Datum: barrel end face, centreline, mounting face; positions are (across, height) in mm.
- Closes either end of a slit air-cylinder barrel, 69 wide, by turning half round; 4,000 a year.
- Bore: end radii 8.5, centres 15.5 apart, height 17.5; sealed by a 1.5 cord.
- Barrel has M5 threads at (±25, 19.5) and (6, 5), and 3 mm air passages at (±24.5, 8.5), each sealed at the joint by a 3 × 1.05 O-ring.
- Seal belt and dust band, 12.8 wide, run out between heights 26 and 29.5 and end 18 out. M3 screws press on them 6 and 13 out; a 16 × 8.3 plug, centred at height 27, closes the way.
- A cushion tube with a 5.5 shank sits on the bore axis; an M3 × 0.5 needle with a 5.9 collar throttles its bypass from above.
- G 1/8 fittings on both sides, or Rc 1/16 ports at the end and in the mounting face, one of each per side; taper plugs close those not in use.
- Frame screws, M5 from above or M6 from below, at ±15.5, 15 out.
- Takes 343 N of air thrust, and the same from a stop butting on its inner face above the barrel.

Ports, needle seat and belt tunnel in one small block, 4,000 times a year, call for a die casting in A380 with machined seats. The sides have 0.6° of draft, and cored pockets with 2° keep the walls even.

A boss of 8.4 mm end radius enters the bore by 6 mm, with 0.1 mm of clearance. Its groove leaves 1.15 mm for the 1.5 mm cord, a squeeze of 23%. A stop's thrust, about 30 mm up, can load one upper screw with up to 343 × 30 / 19.5 = 530 N, well within an M5 screw's preload.

On each side a 5 mm gallery joins the three ports to the barrel's passage. A 3.5 mm hole, drilled at 12° through the left side port, rises to the cushion tube. Only the left ports feed the bore, so one pattern turned half round serves both ends. The mounting holes are 5.6 mm from above and tapped M6 from below; their 5.2 mm core still passes an M5 screw. The lowest cover screw's counterbore opens into the mounting face, since its centre is only 5 mm up.

The model, in build123d:

```python
"""Head cover."""

from math import cos, radians, sin, tan
from build123d import *

cover_len = 21
drill_point = 140
lead_in = 0.3
ridge_z = 29.5
bore_r, bore_flat, bore_z = 8.5, 15.5, 17.5  # 491 mm2, the area of a round 25 bore
bore_top = bore_z + bore_r  # bore, belt seat and slit are sized together to +0.05, after the slit is opened
passage_x, passage_z, passage_d = 24.5, 8.5, 3
cover_screws = [(-25, 19.5), (25, 19.5), (6, 5)]
cover_w, cover_h, cover_knee = 70.5, 25.5, 28
hump_w, hump_foot, hump_z = 18, 31, 34.5
cover_draft = 0.6
boss_r, boss_len = 8.4, 6
base_pockets = [(-5, -15.3, 9.5, 7.4, 20.5), (-4, -5.8, 11, 7.4, 12), (-15, -5.8, 7, 7.4, 9.5), (15, -5.8, 7, 7.4, 24)]  # x, y, width, length, depth
face_pockets = [((-7, boss_len, bore_z), 4.6, 9, 9), ((7, boss_len, bore_z), 4.6, 9, 22), ((-19.2, 0.5, 20.7), 3.4, 7.5, 10)]  # mouth, width, height, depth
gasket_y = 3
gasket_root = 7.35
gasket_groove = 2
cover_cbore_d, cover_cbore = 9.5, 5.5
mount_x, mount_y, mount_d, mount_core, mount_thread = 15.5, -15, 5.6, 5.2, 12  # M5 screws from above, or M6 from below
spot_d, spot_z, spot_open = 11, 27.6, 12.5
window_w, window_h, window_z, window_depth = 16.3, 8.6, 27, 3
window_r = 2.6
tunnel_h = window_z + window_h / 2 - bore_top
band_screws = (-6, -13)
side_port_y, side_port_z, side_port_d, side_port_core = -8.5, 11.5, 9.73, 8.8
end_port_d, end_port_core = 7.72, 6.8
port_thread = 7
port_drill = 9
floor_port_y, floor_port_thread, floor_port_drill = -7.5, 6, 7.5  # Rc 1/16 bottom feed, like the end ports
gallery_d, gallery_depth = 5, 17.5
feed_d, feed_y, feed_angle = 3.5, -6.4, 12  # from the side port up to the spigot
bypass_seat_d, bypass_seat = 5.2, 0.8
needle_x, needle_y, needle_mouth_d, needle_mouth_z = -13, -5.6, 6.8, 29.1
needle_bore_d, needle_bore_z, needle_thread_z, needle_seat_z = 6, 23.4, 18.8, 18  # reamed to 0.4 under the shut needle's collar
needle_pilot_d, needle_pilot_z = 5.85, 22.9  # room for the reamer's lead
needle_lead_angle = 30  # the O-ring's way into the bore
needle_core_d, bleed_d, bleed_z = 2.5, 1.5, 18.9
spigot_seat_d, spigot_shank, spigot_core_d, spigot_core_depth = 5.5, 9, 5.3, 15
needle_d = 3
ON_BASE = (Align.CENTER, Align.CENTER, Align.MIN)
UNDER_TOP = (Align.CENTER, Align.CENTER, Align.MAX)
UP = (0, 0, 1)
DOWN = (0, 0, -1)
AHEAD = (0, 1, 0)
BACK = (0, -1, 0)
RIGHT = (1, 0, 0)


def across(y):
    """The cross-section at y; it extrudes toward -y."""
    return Plane.XZ.offset(-y)


def both_sides(half):
    """A symmetric outline from its right half, listed from the bottom up."""
    return [*half, *((-x, z) for x, z in reversed(half))]


def hole(at, along, d, depth, point=False, lead=0):
    """Cuts a hole in the part being built, with a drill's point and a lead-in chamfer if asked."""
    with Locations(Plane(origin=at, z_dir=along)):
        Cylinder(d / 2, depth, align=ON_BASE, mode=Mode.SUBTRACT)
        if lead:
            Cone(d / 2 + lead, d / 2, lead, align=ON_BASE, mode=Mode.SUBTRACT)
        if point:
            with Locations((0, 0, depth)):
                Cone(d / 2, 0, d / 2 / tan(radians(drill_point / 2)), align=ON_BASE, mode=Mode.SUBTRACT)


def pocket_core(mouth, width, length, depth, angle):
    """A drafted pocket that keeps a die casting's walls even."""
    with BuildPart() as core:
        with BuildSketch(mouth):
            RectangleRounded(width, length, min(2, 0.45 * width))
        extrude(amount=depth)
        draft(core.faces().sort_by(Axis(mouth.origin, mouth.z_dir))[1:-1], mouth, angle)
        fillet(core.faces().sort_by(Axis(mouth.origin, mouth.z_dir))[-1].edges(), 0.8)
    return core.part


def oval(y, r, z=0):
    """The bore's shape at y, with end radius r."""
    with BuildSketch(across(y)) as section:
        with Locations((0, z)):
            SlotCenterToCenter(bore_flat, 2 * r)
    return section.sketch


feed_from = (-cover_w / 2, feed_y, bore_z - cover_w / 2 * tan(radians(feed_angle)))
feed_along = (cos(radians(feed_angle)), 0, sin(radians(feed_angle)))
feed_depth = cover_w / 2 / cos(radians(feed_angle))


def base_cores():
    return [pocket_core(Plane((x, y, -1)), w, length, depth + 1, 2) for x, y, w, length, depth in base_pockets]


def face_cores():
    return [pocket_core(Plane(mouth, RIGHT, BACK), w, h, depth, 2) for mouth, w, h, depth in face_pockets]


def cover_body(stock=0):
    """The die casting's drafted block, with stock on the mounting face and the face against the barrel."""
    with BuildPart() as body:
        with BuildSketch(Plane.XZ) as section:
            Polygon(*both_sides([(cover_w / 2, -0.6), (cover_w / 2, cover_h), (cover_knee, cover_h), (hump_w / 2 + 0.5, hump_foot), (hump_w / 2, hump_z)]), align=None)
            fillet([v for v in section.vertices() if v.Y > hump_foot or abs(v.X) > cover_knee and v.Y > 0], 0.8)
        extrude(amount=cover_len, dir=BACK, taper=cover_draft)
        chamfer(body.faces().sort_by(Axis.Y)[0].edges(), lead_in)
        if stock:
            extrude(section.sketch, stock, dir=AHEAD)
        else:
            split(bisect_by=Plane.XY)
        with BuildSketch(across(-cover_len)), Locations((0, window_z)):
            RectangleRounded(window_w + 0.4, window_h + 0.4, window_r + 0.2)
        extrude(amount=-window_depth, taper=3, mode=Mode.SUBTRACT)
    return body.part


with BuildPart() as cover:
    add(cover_body())
    # Boss with its gasket groove
    extrude(oval(boss_len, boss_r, bore_z), boss_len)
    chamfer(cover.faces().sort_by(Axis.Y)[-1].edges(), 2 * lead_in)
    groove_y = gasket_y + gasket_groove / 2
    extrude(oval(groove_y, bore_r, bore_z) - oval(groove_y, gasket_root, bore_z), gasket_groove, dir=BACK, mode=Mode.SUBTRACT)
    add(base_cores() + face_cores(), mode=Mode.SUBTRACT)
    # Cover screws; the lowest counterbore is open to the mounting face
    for x, z in cover_screws:
        hole((x, -cover_len, z), AHEAD, 5.5, cover_len)
        hole((x, -cover_len, z), AHEAD, cover_cbore_d, cover_cbore)
    with BuildSketch(across(-cover_len)), Locations((cover_screws[2][0], 0)):
        Rectangle(cover_cbore_d, 2 * cover_screws[2][1])
    extrude(amount=-cover_cbore, mode=Mode.SUBTRACT)
    # Tunnel for belt and band, and the band screws
    with BuildSketch(Plane.XZ), Locations((0, bore_top + tunnel_h / 2)):
        RectangleRounded(window_w, tunnel_h, window_r)
    extrude(amount=cover_len, mode=Mode.SUBTRACT)
    for y in band_screws:
        hole((0, y, hump_z), DOWN, 3, hump_z - ridge_z)
    for s in (-1, 1):
        # Mounting hole and spot face
        with BuildSketch(Plane.XY.offset(spot_z)):
            with Locations((s * (mount_x + spot_d), mount_y)):
                SlotCenterToCenter(2 * spot_d, spot_d)
            with Locations((s * (spot_open + spot_d), -cover_len)):
                Rectangle(2 * spot_d, spot_d)
        extrude(amount=hump_z - spot_z, mode=Mode.SUBTRACT)
        hole((s * mount_x, mount_y, 0), UP, mount_core, hump_z)
        hole((s * mount_x, mount_y, spot_z), DOWN, mount_d, spot_z / 2)
        hole((s * mount_x, mount_y, 0), UP, 6, mount_thread)
        # End, side and bottom ports meet in a gallery, which opens into the barrel's passage
        at = (s * passage_x, -cover_len, passage_z)
        hole(at, AHEAD, passage_d, cover_len)
        hole(at, AHEAD, gallery_d, gallery_depth, point=True)
        hole(at, AHEAD, end_port_core, port_drill, point=True)
        hole(at, AHEAD, end_port_d, port_thread)
        hole((s * passage_x, 0, passage_z), BACK, bypass_seat_d, bypass_seat)
        at = (s * cover_w / 2, side_port_y, side_port_z)
        hole(at, (-s, 0, 0), side_port_core, port_drill, point=True)
        hole(at, (-s, 0, 0), side_port_d, port_thread)
        at = (s * passage_x, floor_port_y, 0)
        hole(at, UP, end_port_core, floor_port_drill, point=True)
        hole(at, UP, end_port_d, floor_port_thread)
    # Spigot seat, and its feed from the left side port
    hole((0, boss_len, bore_z), BACK, spigot_core_d, spigot_core_depth, point=True)
    hole((0, boss_len, bore_z), BACK, spigot_seat_d, spigot_shank + 1, lead=0.1)
    hole(feed_from, feed_along, feed_d, feed_depth)
    # Needle valve between the bleed hole in the boss and the feed
    at = (needle_x, needle_y, hump_z)
    with Locations((needle_x, needle_y, needle_mouth_z)):
        Cone(needle_bore_d / 2, needle_bore_d / 2 + lead_in, lead_in / tan(radians(needle_lead_angle)), align=UNDER_TOP, mode=Mode.SUBTRACT)
    for d, z in ((needle_mouth_d, needle_mouth_z), (needle_bore_d, needle_bore_z), (needle_pilot_d, needle_pilot_z),
                 (needle_d, needle_thread_z), (needle_core_d, needle_seat_z), (bleed_d, needle_seat_z - 3)):
        hole(at, DOWN, d, hump_z - z)
    hole((needle_x, boss_len, bleed_z), BACK, bleed_d, boss_len - needle_y)

result = cover.part
```
